Background: a fork on wheels is pushed along the floor by a carriage beside it, and must be free to move up and down against it. This stud sticks out of the fork's side and runs in an upright slot of the carriage.

- Fork wall: mild steel, 5 mm thick, with a 14 mm hole. Its inner side must stay flush.
- Then a 1 mm thrust washer, and the carriage plate, 5 mm thick with a slot 14.4 wide. It needs about 0.5 mm of side play.
- A cap 4 mm thick and 22 across closes the end, held by a countersunk M6 x 12. It comes off whenever the fork does.
- Force: up to 1 kN, fore and aft.
- 800 a year.

The stack gives the length: 5 + 1 + 5 + 0.5 = 11.5 mm. The cap then clamps on the stud's end and not on the carriage, and the play can't be lost by tightening.

The stud is welded into the wall, so it is S355, turned from bar. A 2 mm chamfer at the inner end makes room for the weld, which can finish flush inside. The outer end has only 0.4 mm, to keep the cap's seat wide.

At 14 mm it fills the wall's hole and runs in the slot with 0.4 mm of play. An M6 thread goes right through and leaves 4 mm of metal around it; the screw uses 8 mm of it. With 1 kN acting about 3.5 mm from the wall, bending is 3500 / 260 mm³ = 13 MPa, so size follows from fit and wear, not strength.

The model, in build123d:

```python
"""Float stud. Welded into the base's wall; it rides in a slot of the carriage."""

from math import radians, sin, tan
from build123d import *

BASE_T = 5
FLOAT_PLAY = 0.5
STUD_D = 14
WASHER_T = 1
CARRIAGE_T = 5
ADD = Mode.ADD


def edges_through(corners, closed=False):
    """Lines through corners (x, y), with an arc at each corner (x, y, radius)."""
    points, arcs, edges = [Vector(c[0], c[1]) for c in corners], [], []
    for k, (c, p) in enumerate(zip(corners, points)):
        if len(c) == 2 or not c[2]:
            arcs.append((p, None, p))
            continue
        back, on = (points[k - 1] - p).normalized(), (points[(k + 1) % len(points)] - p).normalized()
        half = radians(back.get_angle(on)) / 2
        arcs.append((p + back * (c[2] / tan(half)), p + (back + on).normalized() * (c[2] / sin(half) - c[2]), p + on * (c[2] / tan(half))))
    for k, (start, middle, end) in enumerate(arcs):
        if (k or closed) and (start - arcs[k - 1][2]).length > 1e-6:
            edges.append(Edge.make_line(arcs[k - 1][2], start))
        if middle is not None:
            edges.append(Edge.make_three_point_arc(start, middle, end))
    return edges


def outline(corners, mode=ADD):
    face = Face(Wire(edges_through(corners, closed=True)))
    add(face if face.normal_at().Z > 0 else -face, mode=mode)


def turned(corners):
    """The half section of a round piece, from corners (radius, z)."""
    with BuildSketch(Plane.XZ) as section:
        outline(corners)
    return section.sketch


STUD_L = BASE_T + WASHER_T + CARRIAGE_T + FLOAT_PLAY

with BuildPart() as stud:
    revolve(turned([(3, 0), (STUD_D / 2 - 2, 0), (STUD_D / 2, 2), (STUD_D / 2, STUD_L - 0.4), (STUD_D / 2 - 0.4, STUD_L), (3, STUD_L)]))

result = stud.part
```
